This gear turns a robot's wheel fork about its vertical axis. Take the spindle's upper end face as z = 0.

- **Spindle:** its end and the bearing ring pressed round it form a flat face 52 mm across, with a 24 mm bore and four M4 threads, 12 deep, on a 35 mm circle. A bearing's outer ring (24 mm) lies in the bore with its top at z = −3 and must be kept there. A 15 mm sleeve turns inside.
- **Housing:** a lip of 62 mm bore, up to z = 3.
- **Pinion:** module 1.5, 20 teeth, 20°, from z = 4 to 16, its axis 75 mm away. The ratio is 4:1.
- **Homing sensor:** 5 mm wide, tip at z = 4, 52 mm from the axis. It needs one mark per turn.
- **Above:** a belt pulley starts at z = 17.5. A guard of 126 mm bore surrounds the gear.

Peak torque is 20 N m, in both directions, without end. We need 30 a year.

The centre distance and ratio give 80 teeth: a 120 mm pitch circle and 123 mm over the tips, inside the guard. At 20 N m the teeth carry 20 / 0.06 = 333 N. On a 10 mm face that is roughly 560 MPa of contact pressure, too much for aluminium, so the gear is 42CrMo4. The blank is turned and drilled, then hobbed.

A 52 mm hub passes through the housing's lip and stands on the spindle. Its 23.96 mm spigot, 3 mm long, centres the gear and keeps the bearing's outer ring in place; the 20 mm bore clears the sleeve.

The upper side is recessed to 90 mm diameter, 5 mm deep. This lightens the web and sinks the four M4 heads below the pulley. At about 4 kN each the screws grip 4 x 4,000 x 0.15 x 0.0175 = 42 N m.

A 6.5 mm hole at radius 52 is the sensor's mark. The gear's face passes 1 mm above the tip.

The part in build123d (millimetres):

```python
"""Steering gear. Heights are from the floor: the spindle's upper end face, the brief's z = 0, lies at z = 208 here."""

from math import acos, cos, degrees, pi, radians, sin, tan
from build123d import *

SHAFT_BEARING_Z = 199
SPINDLE_TOP = 208
SPINDLE_SCREWS_R = 17.5
GEAR_M = 1.5
GEAR_TEETH = 80
BACKLASH = 0.1
STEER_GEAR_Z = 213
GEAR_FACE = 10
HOME_SENSOR = (0, -52)
BEARINGS = {"Steering": (45, 68, 12), "Shaft": (12, 24, 6), "Pinion": (12, 28, 8), "Wheel": (15, 35, 15.9), "Joint": (35, 55, 10), "Wrist": (25, 37, 7), "Cluster": (5, 11, 5), "Lift": (6, 15, 5)}
SLIP = 0.04
CUT = Mode.SUBTRACT
CLEARANCE = {2: 2.4, 2.5: 2.9, 3: 3.4, 4: 4.5, 5: 5.5, 6: 6.6, 8: 9}
CENTRE = [(0, 0)]


def polar(r, angle, about=(0, 0)):
    return about[0] + r * cos(radians(angle)), about[1] + r * sin(radians(angle))


def ring(r, count, start=0, about=(0, 0)):
    return [polar(r, start + 360 * k / count, about) for k in range(count)]


def face_at(side, at):
    """A place on a face that looks toward side. Its (u, v) are (x, y) on z faces, (y, z) on x faces and (x, z) on y faces."""
    axis, out = side[1], 1 if side[0] == "+" else -1
    turn = {"z": Rot(90 - 90 * out, 0, 0), "x": Rot(0, 90 * out, 0), "y": Rot(-90 * out, 0, 0)}[axis]
    return lambda u, v: Pos({"z": (u, v, at), "x": (at, u, v), "y": (u, at, v)}[axis]) * turn


def on(side, at, points):
    return [face_at(side, at)(*p) for p in points]


def polygon(points, plane=Plane.XY):
    return Face(Wire.make_polygon([plane.from_local_coords(p) for p in points]))


def half_section(profile):
    """The section of a round piece, from (diameter, z) corners."""
    return polygon([(d / 2, z) for d, z in profile], Plane.XZ)


def disc(d, z0, z1, points=CENTRE, mode=Mode.ADD, side="+z"):
    add([place * Solid.make_cylinder(d / 2, z1 - z0) for place in on(side, z0, points)], mode=mode)


def raise_(sketch, z0, z1, mode=Mode.ADD):
    extrude(Pos(0, 0, z0) * sketch, z1 - z0, dir=(0, 0, 1), mode=mode)


def holes(profile, side, at, points):
    tool = Solid.revolve(half_section([(0, 0), *profile, (0, profile[-1][1])]), 360, Axis.Z)
    add([place * tool for place in on(side, at, points)], mode=CUT)


def drilled(d, depth):
    return [(d, 0), (d, -depth)]


def clear(m, depth):
    return drilled(CLEARANCE[m], depth)


def steps(a, b, count):
    return [a + (b - a) * k / count for k in range(count + 1)]


def flank(module, teeth, r, shift=0, backlash=BACKLASH):
    """Half the angle, in degrees, that an involute tooth of 20 degrees takes at radius r."""
    pitch_r, angle = module * teeth / 2, radians(20)
    roll = acos(min(1, pitch_r * cos(angle) / r))
    return degrees((pi * module / 2 + 2 * shift * module * tan(angle) - backlash) / (2 * pitch_r) + tan(angle) - angle - tan(roll) + roll)


def spur(module, teeth, backlash=BACKLASH):
    """The face of a spur gear, a tooth on +x."""
    tip, root = module * (teeth / 2 + 1), module * (teeth / 2 - 1.25)
    side = [(r, flank(module, teeth, r, 0, backlash)) for r in (root, module * teeth / 2, tip)]
    edges = []
    for a in steps(0, 360, teeth)[:-1]:
        up, down = [polar(r, a - half) for r, half in side], [polar(r, a + half) for r, half in side[::-1]]
        edges += [Edge.make_three_point_arc(*up), Edge.make_three_point_arc(up[2], polar(tip, a), down[0]), Edge.make_three_point_arc(*down), Edge.make_line(down[2], polar(root, a + 360 / teeth - side[0][1]))]
    return Face(Wire(edges))


SPINDLE_SCREWS = ring(SPINDLE_SCREWS_R, 4, 45)
SLEEVE_Z = SHAFT_BEARING_Z + BEARINGS["Shaft"][2]

spigot, web = BEARINGS["Shaft"][1] - SLIP, STEER_GEAR_Z + GEAR_FACE / 2
with BuildPart() as gear:
    raise_(spur(GEAR_M, GEAR_TEETH), STEER_GEAR_Z, STEER_GEAR_Z + GEAR_FACE)
    revolve(half_section([(0, SLEEVE_Z), (spigot - 1, SLEEVE_Z), (spigot, SLEEVE_Z + 0.5), (spigot, SPINDLE_TOP), (52, SPINDLE_TOP), (52, web), (0, web)]), Axis.Z)
    disc(90, web, web + GEAR_FACE, mode=CUT)
    disc(20, SLEEVE_Z, web, mode=CUT)
    holes(clear(4, web - SPINDLE_TOP), "+z", web, SPINDLE_SCREWS)
    holes(drilled(6.5, GEAR_FACE), "-z", STEER_GEAR_Z, [HOME_SENSOR])  # the homing sensor's mark

result = gear.part
```
